We need a cover for the knee pivot on each side of a prosthetic leg, 3,000 a year. Distances are from the leg's centre plane and the knee axis.

It holds on a fixed round flange, 27 mm across, with its face at 44.5 mm. Behind the flange, at 43.7 mm, is a 26.2 mm neck with a sloping shoulder. The leg's cheek is nearly flat at 43 mm and curves in to 40.4 mm at 22.5 mm ahead of the axis, where it has a 2.6 mm locating hole. On one side's flange sits a 26 mm sensor board whose screw heads reach 46.6 mm. Its tab, 4.2 mm wide, reaches forward to 17.3 mm ahead of the axis; the lead leaves the tab 15.5 mm ahead of the axis, into the cheek.

A separate disc, 28 mm across and 1.2 mm thick, will close the outer face flush. Stay within 55 mm. The cap sees knocks and drips, and must come off by hand for service.

The cap has to grip a flange, clear a board and come off again, so I mould it in PA6, which is tough enough for snap tongues.

Three 7 mm barbs reach 0.3 mm behind the flange. Slots beside and behind each leave it on a tongue 0.7 mm thick, which gives to a thumb, and the flange's sloping shoulder lets it off. A 5 mm notch at the rear edge takes a blade.

The barbs are undercuts. Three windows from the outer face let the cavity's steel reach them, so the mould needs no slides; the disc then hides the windows. It lies in a 28.6 mm recess, flush at 49 mm.

The underside follows the cheek with 0.1 mm to spare. The outline is a teardrop: its tail is hollow over the sensor lead and carries a 2.4 mm peg for the locating hole, so the cap can't turn.

The part in CadQuery (millimetres):

```python
"""Pivot cap."""

import math
import cadquery as cq

SIDES = (-1, 1)
DOWN = (0, 0, -1)
AFT = (1, 0, 0)
BOND = 0.1
DRAFT = 0.6
SHUT_OFF = 5


def sin(degrees):
    return math.sin(math.radians(degrees))


def cos(degrees):
    return math.cos(math.radians(degrees))


def tan(degrees):
    return math.tan(math.radians(degrees))


KNEE_Z = 459
NECK_Z = 158.5
RIM_Z = 485
SKIN = [
    (NECK_Z, -21, 0, 21, 2, 11, 0, 21, 2, 0),
    (162, -24.5, 0, 24.5, 2, 13, 0, 24.5, 2, 0),
    (168, -27.3, 0, 27, 2, 14.5, 0, 27, 2, 0),
    (177, -28.8, 0, 28.3, 2, 15.5, -1, 29.5, 2.1, 0.2),
    (200, -30.8, 3, 30, 2.15, 16.5, -8, 33.5, 2.6, 0.5),
    (230, -32.4, 10, 31.8, 2.25, 19.5, -14, 44, 3.5, 0.7),
    (260, -33.8, 20, 34.4, 2.33, 25, -20, 56.5, 4.2, 1.1),
    (295, -36.2, 28, 37.7, 2.4, 26.5, -30, 65.5, 5.1, 1.3),
    (335, -39.4, 24, 39.2, 2.45, 20.5, -45, 71, 6, 1.3),
    (370, -41.8, 11, 39.7, 2.22, 11, -55, 74, 6.2, 1.2),
    (405, -44.4, -1, 40.2, 2.04, -1.5, -65, 77, 6.2, 0.7),
    (421, -47.2, -5, 41.6, 2, -5.5, -70, 78, 6.4, 0.4),
    (436, -50, -8, 43, 2, -8, -70, 79, 7, 0),
    (RIM_Z + 3, -50.2, -8, 43, 2, -8, -70, 80, 7.5, 0),
]
CREASE_RUNOUT = 14
BOW_STEPS = (10,) * 9 + (6, 3, 1.5)  # shares of a section between its apex and the crease
CHEEK_Y = 42.5  # seat of the insert, which carries the flange; it is sunk 0.5 mm into the cheek
CAP_R, CAP_Y, CAP_STEP, CAP_LAND = 17.4, 49, 0.4, (15.2, 17, 0.3)  # a low land frames the disc: its radius, tail and scoop
CAP_LEVELS = [(37, 17.7, 27.2, 0), (40, 17.6, 26.7, 0), (43, CAP_R, 25.4, 0), (45.5, 17, 23.2, 0.8), (47.5, 16.3, 20.3, 1), (CAP_Y - CAP_STEP, 15.7, 17.9, 0.4)]  # z, radius, tail, scoop beside the tail
CAP_TIP_R = 5.5
CAP_BEAD, CAP_BARBS, CAP_BARB_W, CAP_MOUTH = 0.3, (0, 115, -115), 7, 25  # three barbs snap behind the insert's flange, whose slope lets them off again
CAP_SKIRT, CAP_SLOT, CAP_SLOT_Y = 0.7, 1.1, 46.6  # slots behind and beside each barb leave it on a tongue that gives to a thumb
CAP_PEG_D, CAP_PEG_X, CAP_PEG_Y, CAP_NOTCH = 2.4, -22.5, 38, (5, 44)  # a peg keys the cap to the frame; width and top of the notch for a blade
DISC_D = 28
DISC_T = 1.2
DISC_GAP = 0.3
INSERT_FLANGE = 27
INSERT_Y1 = 44.5
INSERT_CATCH = INSERT_Y1 - 0.8


def running(steps):
    """Running totals of the steps, from 0."""
    totals = [0]
    for step in steps:
        totals.append(totals[-1] + step)
    return totals


def closed_spline(points, steps):
    """A closed wire through points, whose parameters advance by steps."""
    return cq.Wire.assembleEdges([cq.Edge.makeSpline(points, periodic=True, parameters=running(steps))])


def prism(wire, height):
    return cq.Workplane(obj=cq.Solid.extrudeLinear(cq.Face.makeFromWires(wire), cq.Vector(0, 0, height)))


def rod(d, z0, z1):
    return cq.Workplane("XY", origin=(0, 0, z0)).circle(d / 2).extrude(z1 - z0)


def block(x, y, z):
    """A box between three pairs of bounds."""
    size = [abs(b - a) for a, b in (x, y, z)]
    return cq.Workplane("XY").box(*size, centered=False).translate((min(x), min(y), min(z)))


def ring(*corners):
    """A profile in x and z, turned about z."""
    return cq.Workplane("XZ").polyline(corners).close().revolve(360, (0, 0, 0), (0, 1, 0))


def turned(shape, angle):
    return shape.rotate((0, 0, 0), (0, 0, 1), angle)


def even(rows, count):
    """Rows at even steps, on curves that pass through the given ones and never overshoot them."""
    steps = [math.hypot(b[0] - a[0], b[1] - a[1]) for a, b in zip(rows, rows[1:])]
    rates = [[(v - u) / h for u, v in zip(a, b)] for a, b, h in zip(rows, rows[1:], steps)]
    slopes = [rates[0], *([2 * p * q / (p + q) if p * q > 0 else 0 for p, q in zip(a, b)] for a, b in zip(rates, rates[1:])), rates[-1]]
    starts, out = running(steps), []
    for i in range(count):
        s = i * starts[-1] / (count - 1)
        k = min(sum(start <= s for start in starts), len(steps)) - 1
        t, h = (s - starts[k]) / steps[k], steps[k]
        out.append([(1 + 2 * t) * (1 - t) ** 2 * a + t * (1 - t) ** 2 * h * p + t * t * (3 - 2 * t) * b + t * t * (t - 1) * h * q for a, b, p, q in zip(rows[k], rows[k + 1], slopes[k], slopes[k + 1])])
    return out


def bow(z, apex, centre, power, crease_x, crease_y, ridge):
    """Points of a superellipse from its apex to the crease, where it flares by `ridge`."""
    def width(x):
        return max(1 - abs((x - centre) / (apex - centre)) ** power, 0) ** (1 / power)

    xs = [apex + (crease_x - apex) * (k / 300) ** power for k in range(301)]
    fine = [cq.Vector(x, crease_y * width(x) / width(crease_x) + ridge * max(1 - abs(x - crease_x) / CREASE_RUNOUT, 0) ** 3, z) for x in xs]
    run = running((b - a).Length for a, b in zip(fine, fine[1:]))
    points = [fine[0]]
    for share in running(BOW_STEPS[:-1])[1:]:
        s = run[-1] * share / sum(BOW_STEPS)
        i = sum(r <= s for r in run) - 1
        points.append(fine[i] + (fine[i + 1] - fine[i]) * ((s - run[i]) / (run[i + 1] - run[i])))
    return [*points, fine[-1]]


def frame_section(row, inset=0):
    z, front, widest, half, full, crease, centre, rear, rear_full, ridge = row
    crease_y = (half - inset) * (1 - abs((crease - widest) / (front + inset - widest)) ** full) ** (1 / full)
    shin, calf = bow(z, front + inset, widest, full, crease, crease_y, ridge), bow(z, rear - inset, centre, rear_full, crease, crease_y, ridge)
    half = [*calf, *shin[-2::-1]]
    points, steps = [*half[1:], *(cq.Vector(p.x, -p.y, z) for p in half[-2::-1])], 2 * (BOW_STEPS + BOW_STEPS[::-1])
    return closed_spline(points, steps[1:] + steps[:1])


def teardrop(z, radius, tail, scoop):
    """A circle drawn out toward -x into a round tip, its flanks hollowed by `scoop`."""
    tip = tail - CAP_TIP_R
    flank = 180 - math.degrees(math.acos((radius - CAP_TIP_R) / tip))  # direction the straight flank faces
    flank_end = math.degrees(math.atan2(CAP_TIP_R * sin(flank), CAP_TIP_R * cos(flank) - tip))
    points = []
    for angle in (0, 25, 50, 75, 100, 120, 135, 148, 159, 168, 175, 180):
        if angle <= flank:
            reach = radius
        elif angle <= flank_end:
            reach = radius / cos(angle - flank)
        else:
            reach = -tip * cos(angle) + math.sqrt(CAP_TIP_R ** 2 - (tip * sin(angle)) ** 2)
        reach -= scoop * max(1 - ((angle - 155) / 22) ** 2, 0)
        points.append(cq.Vector(reach * cos(angle), reach * sin(angle), z))
    points += [cq.Vector(p.x, -p.y, z) for p in points[-2:0:-1]]
    steps = (7.7, 7.7, 7.7, 7.7, 6.2, 4.8, 4.4, 4.3, 4.2, 3.7, 2.5)
    return closed_spline(points, steps + steps[::-1])


def cap_outside():
    """About the knee axis z; its underside follows the cheek."""
    row = min(even(SKIN, 56), key=lambda r: abs(r[0] - KNEE_Z))
    cheek = prism(frame_section([-30, *row[1:]], -BOND), 60).rotate((0, 0, 0), (1, 0, 0), -90)
    cap = (
        cq.Workplane(obj=cq.Solid.makeLoft([teardrop(*level) for level in CAP_LEVELS]))
        .union(prism(teardrop(CAP_Y, *CAP_LAND), -2 * CAP_STEP))
        .cut(rod(DISC_D + 2 * DISC_GAP, CAP_Y - DISC_T, CAP_Y))
    )
    return cap, cheek


def cap_window():
    """It frees a barb from the mould, and widens toward the disc, which covers it."""
    lean = (CAP_Y - INSERT_CATCH) * tan(SHUT_OFF)
    return (
        cq.Workplane(cq.Plane(origin=(INSERT_FLANGE / 2, 0, CAP_Y), xDir=AFT, normal=DOWN))
        .rect(CAP_BARB_W + 2 * lean, CAP_BARB_W + 2 * lean)
        .extrude(CAP_Y - INSERT_CATCH, taper=SHUT_OFF)
        .intersect(turned(rod(INSERT_FLANGE + BOND, INSERT_CATCH, CAP_Y), 180))
    )


def cap_notch():
    wide, top = CAP_NOTCH
    length, height = 5, top - CHEEK_Y + 1
    return (
        cq.Workplane("XY", origin=(CAP_R - 2.7 + length / 2, 0, top - height))
        .rect(length, wide + 2 * height * tan(SHUT_OFF))
        .extrude(height, taper=SHUT_OFF)
    )


def cap_inside():
    bore = (INSERT_FLANGE + BOND) / 2
    point_r, slot = bore - CAP_BEAD - BOND / 2, bore + CAP_SKIRT
    bead = ring((bore + 0.35, INSERT_CATCH - 1.5), (point_r, INSERT_CATCH - 0.3), (point_r, INSERT_CATCH), (bore + 0.35, INSERT_CATCH))
    barb = bead.intersect(block((-CAP_R, -CAP_MOUTH / 2 + 2), (-CAP_BARB_W / 2, CAP_BARB_W / 2), (0, CAP_Y)))
    hollow = rod(2 * bore, 36, CAP_Y - 2).union(rod(CAP_MOUTH, 36, CAP_Y - DISC_T))
    for angle in CAP_BARBS:
        hollow = hollow.cut(turned(barb, angle + 180))
    hollow = hollow.union(ring((slot - 0.1, 36), (slot + CAP_SLOT + 0.1, 36), (slot + CAP_SLOT, CAP_SLOT_Y), (slot, CAP_SLOT_Y)))
    for s in SIDES:
        slit = block((10, slot), (s * CAP_BARB_W / 2, s * (CAP_BARB_W / 2 + CAP_SLOT)), (36, CAP_SLOT_Y))
        for angle in CAP_BARBS:
            hollow = hollow.union(turned(slit, angle))
    lead = (
        cq.Workplane("XZ")
        .polyline([(-10, 36), (-10, 46.2), (-17.6, 46.2), (-19.5, 45), (-19.9, 36)])
        .close()
        .extrude(2.8, both=True)
    )  # the tail covers the angle board's lead
    return hollow.union(cap_notch()).union(lead)


def cap_peg():
    height = CHEEK_Y - CAP_PEG_Y
    return cq.Workplane(obj=cq.Solid.makeCone(CAP_PEG_D / 2, CAP_PEG_D / 2 + height * tan(DRAFT), height, cq.Vector(CAP_PEG_X, 0, CAP_PEG_Y)))


body, cheek = cap_outside()
cap = body.cut(cheek).cut(cap_inside())
window = cap_window()
for angle in CAP_BARBS:
    cap = cap.cut(turned(window, angle))

result = cap.union(cap_peg())
```
